Six AA lithium cells on a 164 by 72 mm board need protection from weld spatter, dust and fingers on top of a robot's turret. They sit on an upright steel plate, 200 by 90 mm with 9 mm corners and 4 mm thick; from the centre of its outer face, with y upward, it has M4 threads at x ±94, y ±24, the cells and their holders reach about 22 mm out, a lead of up to 9 mm arrives from below at x -42, and a lifting eye stands 65 mm out. Cells are changed in service, so the part must come off with the plate in place; 1,500 a year are wanted.

This is a light box with no load, needed 1,500 times a year, so it is moulded in flame-retardant ABS. Moulding gives the niches and the cable doorway at no extra work.

The outline repeats the plate, 200 by 90 mm with 9 mm corners, so no edge stands proud. It is 32 mm high with a 2.5 mm wall, which leaves 29.5 mm inside, about 7 mm above the cells. Sides have 3 degrees of draft, and the top edge is rounded to 5 mm.

Each of the four screws sits in a niche that opens to the nearest edge. The screw clamps a 2.5 mm floor directly on the plate, so the wall stays even and there are no tall posts to sink. The niches stay clear of the board's ends. Holes are 4.5 mm.

The doorway is in the lower wall at x -42, 11 mm wide at the plate and 18 mm high. It faces down, so falling spatter doesn't enter, and the cover lifts off over the lead. A doorway 18 mm wide would let a 12 mm finger pass beside a lead of 7 mm or less. At 11 mm the finger stays out whatever the lead, and a 9 mm lead still fits, laid against the plate.

The model, in CadQuery:

```python
"""Battery cover."""

import math
import cadquery as cq

CLEARANCE = {3: 3.4, 4: 4.5, 5: 5.5, 6: 6.6, 8: 9, 10: 11, 12: 13.5}  # ISO 273
DRAFT = 1.5
COVER_WALL, COVER_DRAFT, SCALLOP = 2.5, 3, 4.6

TURRET_TOP = 520
BATTERY_AT = (20, -50, 610)
BATTERY_BOX = (200, 90, 32)
BATTERY_SPOTS = [(x, y) for x in (-94, 94) for y in (-24, 24)]
BATTERY_WAY = (62, -30, TURRET_TOP)
SLOPE = math.tan(math.radians(DRAFT))


def centred(width, height, r):
    return cq.Sketch().rect(width, height).vertices().fillet(r)


def mound(width, depth, r, height, edge, draft):
    """A rounded rectangle raised along Z with draft, its top edge rounded."""
    inset = height * math.tan(math.radians(draft))
    top = centred(width - 2 * inset, depth - 2 * inset, r - inset)
    return (
        cq.Workplane("XY")
        .placeSketch(centred(width, depth, r), top.moved(cq.Location(cq.Vector(0, 0, height))))
        .loft(ruled=True)
        .faces(">Z")
        .edges()
        .fillet(edge)
    )


def scalloped(spots, inset=0):
    """A cover's outside (or, inset by the wall, its room) with a niche for each screw, open toward the nearest edge."""
    width, depth, top = BATTERY_BOX
    solid = mound(width - 2 * inset, depth - 2 * inset, 9 - inset, top - inset, 5 - inset, COVER_DRAFT)
    height = top - inset + 1
    r0 = SCALLOP + inset
    r1 = r0 + height * SLOPE
    for x, y in spots:
        niche = (
            cq.Workplane("XY", origin=(x + math.copysign(10, x), y, -0.5 if inset else COVER_WALL))
            .slot2D(20 + 2 * r0, 2 * r0)
            .workplane(offset=height)
            .slot2D(20 + 2 * r1, 2 * r1)
            .loft(ruled=True)
        )
        solid = solid.cut(niche)
    return solid


def notch(x, y, width, height):
    """A doorway for a cable in a cover's wall."""
    return mound(width, 30, 4, height + 1, 2, draft=5).translate((x, y, -1))


spots = BATTERY_SPOTS
doorway = notch(BATTERY_AT[0] - BATTERY_WAY[0], -BATTERY_BOX[1] / 2, 11, 18)  # too narrow for a 12 mm finger
holes = cq.Workplane("XY").pushPoints(spots).circle(CLEARANCE[4] / 2).extrude(COVER_WALL + 1)

result = scalloped(spots).cut(scalloped(spots, COVER_WALL)).cut(doorway).cut(holes)
```
